- Window in front of one 3 mm LED in a model loader's work lamp; four to a machine, 20 a year.
- It drops from the front into a pocket 6.4 mm wide and 6.8 mm high, with 0.6 mm corners.
- The pocket's floor has a 4 mm hole for the light. The LED's tip ends 0.35 mm behind that floor.
- The pocket is 3 mm deep at its shallowest; the lens should sit below its rim.
- Must stay in without screws, keep dust off the LED and stand sunlight and flying grit.

The light only has to pass, not be shaped, so a flat clear pane will do. Acrylic stands sunlight, and a laser cuts it with a clean edge; a mould for 20 a year would never pay.

The pane is 6.2 x 6.6 mm with 0.6 mm corners. That leaves 0.1 mm all round for glue, and the pocket centres it. It is 2 mm thick, so it is stiff against grit and easy to hold, yet stays below the pocket's rim. It rests on the floor round the 4 mm hole, clear of the LED.

The part in FreeCAD (millimetres):

```python
"""Lamp lens."""

import FreeCAD as App
import Part
from FreeCAD import Vector

width = 6.2
length = 6.6
radius = 0.6
thickness = 2

lens = Part.makeBox(width, length, thickness, Vector(-width / 2, -length / 2, 0))
corners = [
    e for e in lens.Edges
    if e.BoundBox.ZLength > thickness / 2
]
result = lens.makeFillet(radius, corners)
Part.show(result)
```
